Inside a busbar joint, a plastic box holds sprung live contacts in four cells, and this part closes it for good. The box is 90 x 60 mm outside. Its cells are 87 mm long, parted by 2 mm walls at 0 and ±15 mm from the middle. Its rim carries pointed ridges, 0.7 mm wide, on those walls and at ±29.25 mm. Depths count from the rim. Blade edges slide in from both ends 1.9 mm down. Eight U springs, 27 mm either side of centre, have tips 7.7 mm down and 5.2 mm off the cell axes (±7.5 and ±22.5 mm); they must not climb off their seats. They clamp the contacts, which are pairs of jaws: their edges lie 1.75 mm down and their outer faces 4.45 mm off the same axes, and they may float 0.4 mm outwards. Two earth springs, 0.8 mm thick, stand outside against the long walls with their edges 5 mm down, and must stay in too. Earthed steel passes 3.75 mm above the rim. Neighbouring cells are at 500 V. 5,000 a year.

A flat lid would leave a straight creepage path over each partition. This one has four pads that enter the cells by 1.2 mm with 0.1 mm to spare, so the path must go down and round. The plate above the rim is only 1.4 mm thick and stays clear of the steel.

It is moulded in PA6-GF30 V0, the same as the box, and welded ultrasonically. Shallow grooves, 0.7 mm wide, take the melted ridges.

The pads leave 0.7 mm over the blades' edges, and their ends are chamfered 1 mm to lead the blades in.

Eight fingers reach 7.5 mm below the rim, each over one tip of a U spring with about 0.2 mm of gap. The springs can flex but cannot climb out. Two tabs stretch past the long walls; their fingers end 0.25 mm above the earth springs.

The part in CadQuery (millimetres):

```python
"""Joint lid. Its pads enter the cells, so that the creepage path goes round each partition.

The box's rim lies at y = 9, and depths run from it towards -Y, the front; x and z start from the middle of the box.
"""

from math import cos, radians, sin
import cadquery as cq

DRAFT = 0.5
PLAY = 0.25
SIDES = (1, -1)


def pair(x, z):
    return [(x, side * z) for side in SIDES]


def corners(x, z):
    return pair(x, z) + pair(-x, z)


WAY_PITCH = 15
WAYS = [WAY_PITCH * k for k in (1.5, 0.5, -0.5, -1.5)]
PARTITION = 2
TUBE_WALL = 2
BLADE_T = 2 * TUBE_WALL
JAW_T = 1.5
JAW_R = 2
JAW_FLOAT = 0.4
JAW_RAMP = 4
JAW_IN = 12
CLIP_W = 10
CLIP_X = 27
CELL_L, CELL_H, CELL_WALL = 87, 57, 1.5
LID_Y = 7.8
LID_T = 2.6
LID_GROOVE = 1.2
LID_FINGER = 6.3
RIDGE_W, RIDGE_H = 0.7, 0.6  # melts into a groove of the lid
LEAF_W = 14
LEAF_FLAT = 14
LEAF_Y = -3
LEAF_Z = CELL_H / 2 + CELL_WALL
JAW_LIFT = (2 * JAW_R + JAW_T) * (1 - cos(radians(JAW_IN))) + JAW_RAMP * sin(radians(JAW_IN))
JAW_Z = BLADE_T / 2 + JAW_LIFT


def facing(y):
    """The plane that looks to the front: sketch x is x, sketch y is z."""
    return cq.Workplane("XZ", origin=(0, y, 0))


def cells(y, height, inset=0):
    """Pads for the four rooms for the jaws."""
    length = CELL_L - 2 * inset
    wall = PARTITION / 2 + inset
    inner = WAY_PITCH - 2 * wall
    low, high = WAY_PITCH + wall, CELL_H / 2 - inset
    return (
        facing(y)
        .pushPoints(pair(0, WAY_PITCH / 2))
        .rect(length, inner)
        .extrude(height, taper=DRAFT)
        .pushPoints(pair(0, (low + high) / 2))
        .rect(length, high - low)
        .extrude(height, taper=DRAFT)
    )


def melt_ridges():
    """On the long walls and the partitions: square once welded."""
    rim = LID_Y + LID_GROOVE
    return (
        cq.Workplane("YZ")
        .pushPoints([(rim, 0), *pair(rim, WAY_PITCH), *pair(rim, (CELL_H + CELL_WALL) / 2)])
        .rect(RIDGE_H / 2, RIDGE_W, centered=(False, True))
        .extrude(CELL_L / 2 + 1, both=True)
    )


seam = LID_Y + LID_GROOVE
outline = cq.Sketch().rect(CELL_L + 2 * CELL_WALL, CELL_H + 2 * CELL_WALL).vertices().fillet(1)
lid = facing(seam).placeSketch(outline).extrude(LID_GROOVE - LID_T, taper=DRAFT)
lid = lid.union(cells(seam, LID_GROOVE, 0.1))
lid = lid.faces("<Y").edges("<X or >X").chamfer(1)  # leads the blades' edges in

reach = JAW_Z + JAW_T + JAW_FLOAT + CELL_WALL / 2
fingers = [place for way in WAYS[:2] for place in corners(CLIP_X, way - reach)]  # they keep the springs on their seats
lid = lid.union(facing(LID_Y).pushPoints(fingers).rect(CLIP_W / 2, CELL_WALL).extrude(LID_FINGER, taper=DRAFT))

# two more keep the earth springs in
lid = lid.union(facing(seam).rect(LEAF_FLAT / 2, 2 * (LEAF_Z + 2)).extrude(LID_GROOVE - LID_T, taper=DRAFT))
lid = lid.union(
    facing(seam)
    .pushPoints(pair(0, LEAF_Z + 0.9))
    .rect(CLIP_W / 2, CELL_WALL)
    .extrude(seam - LEAF_Y - LEAF_W / 2 - PLAY, taper=DRAFT)
)
lid = lid.cut(melt_ridges())

result = lid
```
